- Job: gives a levelling foot a firm thread in the sheet floor of a benchtop machine's cabinet.
- Datum: top of the 2 mm steel floor, at the centre of its 11 mm foot hole.
- Foot: M10 stud from below; its end stands 18 mm above the datum in the middle setting. A thin nut locks it under the floor.
- Frame: a steel box tube, 50 wide and 25 high, with 2 mm walls, 3 mm corner radii and open ends, lies on the same floor. Its end face is 20 mm from the hole's centre, and the load must pass into it.
- Room: cabinet walls 56 mm to the side and 68 mm to the end.
- Load: 1,100 N, with the fully loaded machine rocking on two feet and someone leaning on it.
- Indoor use; 1,200 a year.

The 2 mm floor would give an M10 stud little more than one turn of thread. A block of flat bar gives it 10 mm, or 6.7 turns. At 1,100 N the thread sees about 1,100 / (π × 10 × 10 × 0.5) = 7 MPa, so mild steel is ample, and it welds to both floor and tube.

The pad is 50 wide, like the tube, and 40 long with the hole in the middle. Its end therefore meets the tube's end face 20 mm from the hole. The tube is open there, so a weld across the top of the pad would find no metal. Instead a seam up each side wall, 7 mm high above the rounded corner and 2 mm deep, joins pad and tube, and both are welded to the floor along their sides. The foot's moment, 1,100 × 20 = 22,000 N mm, presses on the seams and pulls on the floor, 7.5 mm apart, with 2,930 N. That is 2,930 / (2 × 7 × 2) = 105 MPa in the seams, with 1,100 / 28 = 39 MPa of shear, together about 125 MPa against the 235 MPa at which mild steel yields. At 10 thick it leaves 8 mm of stud above it, so the foot can be turned out 8 mm before it loses any thread.

Sawing, one drilled hole and one tap make the whole piece. The sawn faces need no machining, since they are welded.

CAD program (CadQuery, mm):

```python
"""Foot pad."""

import cadquery as cq

TUBE_W = 50
PAD_L = 40
PAD_T = 10

result = (
    cq.Workplane("XY")
    .rect(TUBE_W, PAD_L)
    .circle(10 / 2)
    .extrude(PAD_T)
)
```
